Please design the pin on which a crank's handgrip spins. Datum is the outer face of the crank arm's eye. The eye is zinc, 9.5 mm thick, with an M6 thread that starts 1.5 mm in.

The grip is a 43 mm long phenolic moulding. Its bore is 9.24 mm at the arm end and 10.24 mm at the outer end, tapering between. Its outer end face is 13.6 mm across, and the pin must hold the grip on without showing beyond that. The grip must spin freely with a little end play.

A hard push puts 150 N across the middle of the grip. Hands are the only environment: sweat and some oil. We need 5,000 a year, fitted with a hand tool.

The weak place is the M6 thread just inside the eye. From there to the middle of the grip is about 23 mm, so 150 N gives 3.5 N m. On a core of 4.8 mm that is about 330 MPa. Plain steel would be marginal, so I use 23MnB4 hardened to class 8.8, which yields at 640 MPa.

Cold heading suits the shape and the number. Diameters only grow toward the head: 6 mm thread, 9 mm body, 10 mm land, 12 mm head. There is no undercut, and the thread is rolled.

The grip runs on the 9 mm body near the arm and on the 10 mm land at the outer end. From shoulder to head is 43.5 mm, which leaves 0.5 mm of end play. The shoulder seats on the eye. When the crank is turned clockwise, the grip's friction tends to unscrew the pin, so its thread is fitted with thread-locking adhesive. The head is 3 mm high, domed, with a 1.5 mm screwdriver slot.

The part in CadQuery (millimetres):

```python
"""Grip pin."""

import math

import cadquery as cq

M6 = 6
EYE_L = 9.5
GRIP_PIN_D = (9, 10)
GRIP_PIN_L = 43.5
GRIP_HEAD = 12
GRIP_HEAD_H = 3
SLOT_W = 1.5


def grip_pin_blank():
    r, neck, mouth, head = (d / 2 for d in (M6, *GRIP_PIN_D, GRIP_HEAD))
    top = GRIP_PIN_L + GRIP_HEAD_H
    # the head's crown is rounded by 5 where its slope meets the flat top
    slope = math.atan2(top - (GRIP_PIN_L + 1), head - 3)
    t = 5 * math.tan(slope / 2)
    return (
        cq.Workplane("XZ")
        .moveTo(0, -EYE_L)
        .lineTo(r - 0.7, -EYE_L)
        .lineTo(r, 0.7 - EYE_L)
        .lineTo(r, 0)
        .lineTo(neck, 0)
        .lineTo(neck, GRIP_PIN_L - 6)
        .lineTo(mouth, GRIP_PIN_L - 5)
        .lineTo(mouth, GRIP_PIN_L)
        .lineTo(head, GRIP_PIN_L)
        .lineTo(head, GRIP_PIN_L + 1)
        .lineTo(3 + t * math.cos(slope), top - t * math.sin(slope))
        .tangentArcPoint((3 - t, top), relative=False)
        .lineTo(0, top)
        .close()
        .revolve(360, (0, 0, 0), (0, 1, 0))
    )


# screwdriver slot
slot = cq.Workplane("XY", origin=(0, 0, GRIP_PIN_L + GRIP_HEAD_H)).box(GRIP_HEAD, SLOT_W, GRIP_HEAD_H)

result = grip_pin_blank().cut(slot)
```
